Water that gets into the wall box of an outdoor light must not creep along the leads into the lamps or the sensor. Each of the three hollow stems that end in the box needs a stopper round its three 1.8 mm leads: the bore is 15.2 mm across at the open end and narrows inward, to 13.4 at 24 mm deep in two stems and to 14.4 at 21 mm in the third. It is pushed in by hand after the leads are through, must stay put in frost and in a warm lamp's stem, and 300,000 are needed a year.

Silicone suits this job: it stays soft in frost, bears the lamp's warmth and stretches over the leads. At about 60 Shore A it is still stiff enough to push in.

The stopper is a tapered plug 8 mm long. Its nose is 14.2 across and so finds the 15.2 mm bore easily. Behind the nose it swells to 15.6, and to 16.2 at the outer end, which leaves 0.5 mm of interference all round at the mouth. One shape fits all three stems, since their bores differ little over the first 8 mm.

Three 1.6 mm holes grip the 1.8 mm leads. They stand in a row at 3.5 mm pitch, with 1.9 mm of rubber between them. The plug is compression moulded and parted at its wide end, so the flash stays at the mouth and off most of the sealing flank.

CAD program (CadQuery, mm):

```python
"""Cable grommet. A tapered plug in the open end of each stem: it grips the three leads and keeps the box's water out"""

import cadquery as cq

STEM_BORE_R, GROMMET_T, GROMMET_PITCH = 7.6, 8, 3.5

grommet = (
    cq.Workplane("XZ")
    .polyline([
        (0, 0),
        (STEM_BORE_R + 0.5, 0),
        (STEM_BORE_R + 0.2, GROMMET_T - 1.2),
        (STEM_BORE_R - 0.5, GROMMET_T),
        (0, GROMMET_T),
    ])
    .close()
    .revolve(360, (0, 0, 0), (0, 1, 0))
    .faces(">Z")
    .workplane(origin=(0, 0, 0))
    .rarray(1, GROMMET_PITCH, 1, 3)
    .hole(2 * 0.8)
)

result = grommet
```
